One small retainer is to close the ends of several shafts on the lifter, eight per machine, so 2,400 a year. Take the shaft's axis and the outer face of the plate round it as datum.

Four go on 30 mm hinge pins, whose ends lie flush with that face or up to 1 mm beyond it. Four go on the sliding front axle's rods, which have 32 mm ends that stop 1.5 mm inside the face. Every bore has a 0.8 mm lead-in, and every shaft has an M8 thread, 18 mm deep, in its centre.

On the hinge pins it only keeps the pin from creeping out. On the rods it works harder: the shifting cylinder's push of 22 kN passes through two of them. People walk past these ends, and they get wet.

The rod ends decide the size. There the cap must bear on the plate, outside a 32 mm bore with its lead-in, which opens to 33.6 mm. A 40 mm disc leaves a ring 3.2 mm wide. At 11 kN per cap the pressure on it is 11,000 / 370 mm² = 30 MPa. The 1.5 mm gap behind lets the screw pull the cap onto the plate, not onto the rod.

The same disc covers the 30 mm pins with more overlap.

A countersunk M8 screw leaves nothing to catch on. Its head sinks about 4.5 mm, so I make the disc 6 mm thick to keep 1.5 mm of straight hole below the cone. The outer edge has a 1 mm chamfer.

At 2,400 a year this is bar work on a lathe in free-cutting steel: turn, countersink, part off, then zinc plate.

The part in CadQuery (millimetres):

```python
"""Medium cap."""

import cadquery as cq

CLEAR = {3: 3.2, 4: 4.5, 5: 5.5, 6: 6.6, 8: 9, 10: 11, 12: 13.5, 16: 17.5, 20: 22}  # ISO 273 clearance holes
CAP_T = 6
CAP_D = {25: 34, 30: 40, 40: 52}


def countersunk(places, d):
    """Holes for ISO 10642 screws in the open part."""
    return places.cskHole(CLEAR[d], 2 * 1.12 * d, 90)


d = 30

cap = cq.Workplane("XY").circle(CAP_D[d] / 2).extrude(CAP_T).faces(">Z").edges().chamfer(1)
cap = countersunk(cap.faces(">Z").workplane(), 8)

result = cap
```
